Design the front half of a toy elephant's head, 100,000 a year. Datum: floor, middle plane, shoulder axis; x is negative forward.

- Eyes: clear domes 31.4 mm across with 33.6 mm flanges, put in from inside. Centres at x -32, y ±26.5, z 157.5; axes 43° outward, 16° up; flanges seat 1.6 mm deep.
- Eye bridge: bears on x -30 at y 0, z 171 and y ±23, z 135, and is screwed there.
- Trunk: its root ends flat at x -46, 30 mm wide, about z 133 to 160. It has pilots for 2 mm screws at y ±6.5, z 137.4 and y ±5.2, z 152.5.
- Mouth: a trough from inside, under the trunk, 28 mm wide, down to z 124.3.
- The skull closes the head from behind, along a seam at x -21 to -6.

Trunk loads: 50 N down, 36 mm ahead of its root; 90 N pull.

The trunk loads this part hardest, so its root gets a socket: walls and floor 1.7 mm thick, with the floor about 6 mm behind the skin. The walls keep the trunk from twisting. Four screws pass through the floor from inside. The push pulls each upper one with 50 × 36/15.1/2 = 60 N, and under a 3.8 mm head the floor shears at only 3 MPa. Bending loads it far more: taken as a square plate held at its edges, it sees about 0.75 × 2 × 60/1.7² = 31 MPa. ABS yields at some 40 MPa, so the floor holds, but with little to spare.

It is an ABS moulding with a 1.7 mm wall. Trunk and mouth openings widen forward by 0.7°, so the mould forms them without slides.

Each eye has a 31.6 mm hole and a flat seat behind it. The dome comes through from inside, its flange can't follow, and the bridge clamps it.

Three bosses take the bridge's screws. Four more at the rim take screws from the skull, so no screw shows in the face. Gussets stiffen the upper two, and a groove along the seam locates the skull.

CAD program (CadQuery, mm):

```python
"""Face shell. The trunk's root sits in a socket with a floor, and is screwed to it high and low."""

import math
from functools import cache
from itertools import accumulate
import cadquery as cq


def sin(degrees):
    return math.sin(math.radians(degrees))


def cos(degrees):
    return math.cos(math.radians(degrees))


X = cq.Vector(1, 0, 0)
HANDS = -1, 1  # the elephant looks toward -X; these are the signs of Y
HEAD_ROWS = (  # z, half width, front x, seam x, back x, fullness of face and skull
    (103.5, 0, -19, -19, -19, 2, 2),
    (103.5, 10.5, -26, -19.5, -8, 2, 2),
    (108, 24, -37, -21, 9, 2.2, 2),
    (116, 38, -47, -20.5, 19, 2.3, 2),
    (126, 45, -52, -16.5, 28, 2.6, 2),
    (138, 45.5, -53, -10.5, 33, 2.6, 2),
    (152, 44.5, -52, -8, 34, 2.2, 2),
    (166, 40, -49.5, -6, 31.5, 2.1, 2),
    (179, 32.5, -42, -6, 25, 2.1, 2),
    (189, 20, -31.5, -6, 12, 2.1, 2),
    (193, 8.5, -18, -6, 2, 2, 2),
    (193, 0, -6, -6, -6, 2, 2),
)
FACE_SWELLS = (  # y, z, width, height, smile, how far it stands out; each has its mirror image
    (25.5, 131, 11.5, 8, 0, 5),  # cheek
    (0, 124, 10, 4.5, 5, 4.2),  # lower lip
    (16.5, 128, 4, 7, 0, -1.5),  # dimple
)
EYE, EYE_OUT, EYE_UP, EYE_SOCKET = (-32, 26.5, 157.5), 43, 16, (16.5, 28)  # socket: flat radius, radius of the blend
EYE_WAY = (-cos(EYE_OUT) * cos(EYE_UP), sin(EYE_OUT) * cos(EYE_UP), sin(EYE_UP))
WALL = 1.7
LIP = 0.9
SEAM_GAP = 0.2
DRAFT = 0.7
PLAY = 0.2
SCREW_D = 2
BOSS_WALL = 1.2
PILOT_DEEP = 15
THROUGH = 45
HEAD_SCREWS = tuple((x, hand * y, z) for x, y, z in ((-5, 26, 176), (-20, 30, 117.5)) for hand in HANDS)
EYE_D = 31.4
EYE_FLANGE_D = 33.6
EYE_SEAT = -1.6
TRUNK_HOLE = ((0, 160.1), (8.3, 157.3), (13.2, 150.6), (15.2, 142), (14.2, 135.2), (8, 132.7), (0, 132.5))  # y, z, one side
MOUTH_HOLE = ((14, 136), (11.2, 129.4), (6.4, 125.7), (0, 124.3))
TRUNK_ROOT_X = -46
LOW_ROOT_SCREWS, HIGH_ROOT_SCREWS = (tuple((TRUNK_ROOT_X, hand * y, z) for hand in HANDS) for y, z in ((6.5, 137.4), (5.2, 152.5)))
BRIDGE_SCREWS = ((-30, 0, 171), (-30, -23, 135), (-30, 23, 135))
PULL = cq.Vector(-1, 0, 0)  # the face half leaves its mould along this
SECTIONS, POINTS = 48, 49
TIPS = (0.004, 0.996)  # where the loft starts and ends


def blend(rows, t):
    """The row at t, from 0 to 1, on the cubic B-spline that the rows control."""
    spans = len(rows) - 3
    k = min(max(int(t * spans), 0), spans - 1)
    near = list(rows[k:k + 4])
    for level in (1, 2, 3):
        for j in range(3, level - 1, -1):
            low, high = max(k + j - 3, 0), min(k + j + 1 - level, spans)
            near[j] = [a + (b - a) * (t * spans - low) / (high - low) for a, b in zip(near[j - 1], near[j])]
    return near[3]


def oval(turn, fullness):
    """Across and up on a unit section: fullness 2 is an ellipse, 3 is full."""
    c, s = math.cos(turn), math.sin(turn)
    r = (abs(c) ** fullness + abs(s) ** fullness) ** (-1 / fullness)
    return c * r, s * r


def fade(value, full, none):
    """1 at full, easing to 0 at none."""
    f = min(max((value - none) / (full - none), 0), 1)
    return f * f * (3 - 2 * f)


def head_spot(row, turn):
    z, half, front, seam, back, face, skull = row
    c, s = oval(turn, face if math.sin(turn) > 0 else skull)
    x, y = seam - s * (seam - front if s > 0 else back - seam), half * abs(c)
    if s > 0:
        for at_y, at_z, wide, high, smile, proud in FACE_SWELLS:
            for side in (y - at_y, -y - at_y):
                x -= proud * fade(seam - x, 25, 0) * math.exp(-(side / wide) ** 2 - ((z - at_z - smile * (side / wide) ** 2) / high) ** 2)
        level = EYE[0] - ((y - EYE[1]) * EYE_WAY[1] + (z - EYE[2]) * EYE_WAY[2]) / EYE_WAY[0]
        x += (level - x) * fade(math.dist((level, y, z), EYE), *EYE_SOCKET) * fade(seam - x, 11, 0)
    return x, math.copysign(y, c), z


@cache
def net(half):
    """Evenly spaced sections of one half, each a list of points with their outward normals."""
    start, end = TIPS

    def at(row, turn):
        return cq.Vector(*head_spot(row, turn))

    fine = [start + (end - start) * k / 200 for k in range(201)]
    rings = [[head_spot(blend(HEAD_ROWS, t), k * math.pi / 2) for k in range(4)] for t in fine]
    run = [0, *accumulate(sum(map(math.dist, a, b)) for a, b in zip(rings, rings[1:]))]
    sections, step = [], 0.001
    for i in range(SECTIONS):
        reach = run[-1] * i / (SECTIONS - 1)
        k = min(sum(r <= reach for r in run) - 1, 199)
        t = fine[k] + (fine[k + 1] - fine[k]) * (reach - run[k]) / (run[k + 1] - run[k])
        before, row, after = (blend(HEAD_ROWS, t + d) for d in (-step, 0, step))
        turns = [half * math.pi * j / (POINTS - 1) for j in range(POINTS)]
        sections.append([(at(row, a), (at(after, a) - at(before, a)).cross(at(row, a + step) - at(row, a - step)).normalized()) for a in turns])
    outward = 1 if sections[SECTIONS // 2][POINTS // 2][1].dot(PULL) * half > 0 else -1
    return [[(point, normal * outward) for point, normal in section] for section in sections]


def curve(points):
    return cq.Edge.makeSpline(points, parameters=list(range(len(points))))


def outlines(half, inset, past):
    """The points of each section, inset under the skin, with the rim drawn on past the seam. The first and last are flat."""
    pull, sections = PULL * half, []
    for section in net(half):
        sections.append([p - n * inset - pull * (past * (1 - math.sin(math.pi * j / (POINTS - 1))) ** 2) for j, (p, n) in enumerate(section)])
    for end in (0, -1):
        first, last = sections[end][0], sections[end][-1]
        normal = (last - first).cross(pull).normalized()
        sections[end] = [p - normal * (p - first).dot(normal) for p in sections[end]]
    return sections


def half_body(inset=0.0, past=-SEAM_GAP / 2):
    """The face half of the head as a solid; inset by the wall, it is the room inside."""
    return cq.Solid.makeLoft([cq.Wire.assembleEdges([curve(s), cq.Edge.makeLine(s[-1], s[0])]) for s in outlines(1, inset, past)])


def whole_body(inset=0.0):
    """Both halves of the head as one solid."""
    pairs = zip(outlines(1, inset, 0), outlines(-1, inset, 0))
    return cq.Solid.makeLoft([cq.Wire.assembleEdges([curve(a), curve([a[-1], *b[-2:0:-1], a[0]])]) for a, b in pairs])


def seam_band(inset, low, high):
    """The seam's outline, inset, as a plate from low to high along the pull."""
    sections = outlines(1, inset, 0)
    plate = cq.Face.makeRuledSurface(*(curve([s[end] + PULL * low for s in sections]) for end in (0, -1)))
    return cq.Solid.extrudeLinear(plate, PULL * (high - low))


def rod(at, way, length, d, draft=0.0):
    """A round boss or hole from at along way; with draft it widens as it goes."""
    at = cq.Vector(at)
    if draft:
        return cq.Solid.makeCone(d / 2, d / 2 + length * math.tan(math.radians(draft)), length, at, way)
    return cq.Solid.makeCylinder(d / 2, length, at, way)


def pilot_boss(at):
    return rod(at, -X, THROUGH, 0.8 * SCREW_D + 2 * BOSS_WALL, DRAFT)


def pilot(at):
    return rod(cq.Vector(at) + X, -X, PILOT_DEEP + 1, 0.8 * SCREW_D + 0.02, -0.55)


def face_window(side, x0, x1, flare=0.0, inset=0.0):
    """A hole in the face from one side of its y, z outline at x1, widening by flare degrees toward x0. An outline that starts off the middle is closed by a line."""
    def outline(x, grow):
        middle = (side[0][1] + side[-1][1]) / 2 if not side[0][0] else side[0][1]
        half = [(y, z - middle) for y, z in side]
        half = [(y * (1 + grow / math.hypot(y, z)), middle + z * (1 + grow / math.hypot(y, z))) for y, z in half]
        points = [cq.Vector(x, y, z) for y, z in half + [(-y, z) for y, z in half[-2::-1] if y]]
        if side[0][0]:
            return cq.Wire.assembleEdges([cq.Edge.makeSpline(points), cq.Edge.makeLine(points[-1], points[0])])
        return cq.Wire.assembleEdges([cq.Edge.makeSpline(points, periodic=True)])

    return cq.Solid.makeLoft([outline(x1, -inset), outline(x0, (x1 - x0) * sin(flare) - inset)], True)


def eye_axis(hand, out):
    """The point at out along an eye's axis, and the way the eye looks."""
    way = cq.Vector(EYE_WAY[0], hand * EYE_WAY[1], EYE_WAY[2])
    return cq.Vector(EYE[0], hand * EYE[1], EYE[2]) + way * out, way


def eye_hole(hand):
    at, way = eye_axis(hand, -WALL - 1)
    return rod(at, way, WALL + 2, EYE_D + PLAY, 1)


def eye_seat(hand):
    """The flat inside the face on which an eye's flange lies."""
    at, way = eye_axis(hand, EYE_SEAT)
    rim = cq.Wire.makeCircle(EYE_FLANGE_D / 2 + PLAY, at, way)
    return cq.Solid.extrudeLinear(cq.Face.makeFromWires(rim), X * 2)


def group(solids):
    return cq.Workplane().add(list(solids))


above_mouth = cq.Workplane(origin=(-50, 0, LOW_ROOT_SCREWS[0][2] - 3.4)).box(40, 50, 40, centered=(True, True, False))
socket = cq.Workplane(obj=face_window(TRUNK_HOLE, -60, TRUNK_ROOT_X + WALL, DRAFT, -WALL)).intersect(above_mouth)

x, y, z = HEAD_SCREWS[1]
gussets = (
    cq.Workplane("ZY", origin=(x - 3.5, 0, 0))
    .pushPoints([(z, hand * 1.25 * y) for hand in HANDS])
    .rect(1.1, 0.5 * y)
    .extrude(25, taper=-0.5)
)

# fittings stand on the inside of the wall, and bores go through them down to it
inside = (
    socket
    .union(gussets)
    .union(group(pilot_boss(at) for at in HEAD_SCREWS + BRIDGE_SCREWS))
    .cut(group(pilot(at) for at in HEAD_SCREWS + BRIDGE_SCREWS))
    .intersect(cq.Workplane(obj=whole_body(WALL / 2)))
)

# openings go through everything
openings = group([
    *map(eye_hole, HANDS),
    *map(eye_seat, HANDS),
    face_window(TRUNK_HOLE, -65, TRUNK_ROOT_X, DRAFT),
    face_window(MOUTH_HOLE, -65, TRUNK_ROOT_X - 0.5, DRAFT),
    *(rod(cq.Vector(at) - X, X, 4, SCREW_D + 0.3) for at in LOW_ROOT_SCREWS + HIGH_ROOT_SCREWS),
])

result = (
    cq.Workplane(obj=half_body())
    .cut(cq.Workplane(obj=seam_band(WALL - LIP - 0.1, -0.4, 1.1)))
    .cut(cq.Workplane(obj=half_body(WALL, 1.6)))
    .union(inside)
    .cut(openings)
)
```
